This is the neck of a fretless lute. Its flat face carries a fingerboard 58 mm wide at the body and about 37 mm at the nut, 190 mm on. Datum: the flat face at the body joint.

Body end: the neck bears on a half disc of 29 mm radius. Behind it sits a cedar block 45 mm long, open from above until the top goes on, about 25 mm in radius at the joint and widening inward. The flat face must fall back by 1.5 degrees from the body's rim plane.

Far end: a nut 36 mm wide and 5 mm thick stands at 190 mm, its seat 1 mm below the flat face. The pegbox meets the neck on a 45 degree scarf that starts at 196 mm and undercuts the neck. Its two 6 mm dowels enter 12.5 mm, 5 mm either side of centre and 19 mm down the scarf.

Strings pull 396 N for years, 3 mm above the flat face at the nut and 5.6 mm at the joint. The hand slides along the back. 150 a year.

The strings run above the neck, so they bend it as well as compress it. I choose walnut: stiff, steady and pleasant to the hand.

The back is nearly a half round, of about 19 mm radius where the scarf begins to cut into it. There the bending is 396 × (3.2 + 7.9) = 4.4 N m, which makes under 4 MPa. Toward the body it grows to 23.5 mm deep, then flares over the last 5.5 mm to the half disc of 29 mm.

The whole half disc bears on the bowl. To keep the joint from opening at the back, a dovetail drops into the block from above. It is 32 mm long, 16 mm deep and 23 to 29 mm wide, with 3.5 mm corners for the cutter. If it took all the bending, 396 × (5.6 + 8) = 5.4 N m, it would see 5.5 MPa. Dovetail and shoulder are cut tipped by 1.5 degrees, which gives the set-back.

The scarf is sawn, the dowel holes drilled 13 mm deep in a jig, and the back routed with the flat face held down.

The part in CadQuery (millimetres):

```python
"""Neck. Y runs from the body's tail toward the nut, so that the body joint lies at Y = 490; the flat face is Z = 0, and faces up."""

from math import cos, radians, sin, tan
import cadquery as cq

BODY_L, HEEL_R = 490, 29
NECK_L = 190
NUT_W = 36
NUT_T = 5
HEEL_DEPTH, HEEL_L = 23.5, 5.5  # over that length the back runs out into the bowl's cone, and is stained with the neck
SET_BACK = 1.5
SCARF = 45
DOVETAIL_W, DOVETAIL_L, DOVETAIL_H, DOVETAIL_ANGLE, DOVETAIL_R = 22, 32, 16, 7, 3.5
BOX_DOWEL, BOX_DOWEL_AT = (6, 25), (5, 19)  # across, and down the scarf
BOX_DOWEL_IN = 12.5
GLUE_ROOM = 0.5
NUT_H = 4.4
NUT_SINK = 1


def pair(x, *rest):
    return [(x, *rest), (-x, *rest)]


NECK_END = BODY_L + NECK_L + NUT_T + NUT_SINK * tan(radians(SCARF))  # the scarf begins behind the nut's seat
NUT_AT = (0, BODY_L + NECK_L, -NUT_SINK)
SCARF_PLANE = cq.Plane((0, NECK_END, 0), (-1, 0, 0), (0, cos(radians(SCARF)), -sin(radians(SCARF))))


def neck_half_width(y):
    return HEEL_R + (NUT_W / 2 - HEEL_R) * (y - BODY_L) / (NECK_END - BODY_L)


def dovetail(length):
    """The tenon, from the shoulder to the end; both corners of a flank are round for the cutter."""
    lean, turn = radians(DOVETAIL_ANGLE), 90 + DOVETAIL_ANGLE
    drop, side = DOVETAIL_R * (1 + sin(lean)), DOVETAIL_R * cos(lean)
    shoulder_x = DOVETAIL_W / 2 + DOVETAIL_R * tan(radians(turn / 2))
    top_x = shoulder_x - side
    bottom_x = top_x + (length - 2 * drop) * tan(lean)
    return (
        cq.Workplane("XY", origin=(0, BODY_L, 0))
        .moveTo(0, -length)
        .lineTo(bottom_x - side, -length)
        .tangentArcPoint((bottom_x, drop - length), relative=False)
        .lineTo(top_x, -drop)
        .tangentArcPoint((shoulder_x, 0), relative=False)
        .lineTo(0, 0)
        .close()
        .extrude(-DOVETAIL_H)
        .mirror("YZ", union=True)
    )


def neck_section(y, half, depth, tilt=0):
    """The lower half of an ellipse across the neck."""
    plane = cq.Plane((0, y, 0), (1, 0, 0), (0, -cos(radians(tilt)), -sin(radians(tilt))))
    return cq.Workplane(plane).moveTo(-half, 0).ellipseArc(half, depth, 180, 360).close().val()


# at the shoulder, which is square to the bowl, at the end of the heel and at the nut
neck_sections = [
    neck_section(BODY_L, HEEL_R, HEEL_R, SET_BACK),
    neck_section(BODY_L + HEEL_L, neck_half_width(BODY_L + HEEL_L), HEEL_DEPTH),
    neck_section(NECK_END, NUT_W / 2, NUT_W / 2),
]

tenon = dovetail(DOVETAIL_L).rotate((0, BODY_L, 0), (1, BODY_L, 0), SET_BACK)
scarf = cq.Workplane(SCARF_PLANE).rect(4 * NUT_W, 4 * NUT_W).extrude(NUT_W)
rebate = cq.Workplane("XY", origin=NUT_AT).box(2 * NUT_W, 2 * NUT_T, NUT_H, centered=(True, False, False))  # rebate for the nut
dowel_holes = (
    cq.Workplane(SCARF_PLANE)
    .pushPoints(pair(BOX_DOWEL_AT[0], -BOX_DOWEL_AT[1]))
    .circle(BOX_DOWEL[0] / 2)
    .extrude(-(BOX_DOWEL_IN + GLUE_ROOM))
)

result = (
    cq.Workplane(obj=cq.Solid.makeLoft(neck_sections, True))
    .union(tenon)
    .cut(scarf)
    .cut(rebate)
    .cut(dowel_holes)
)
```
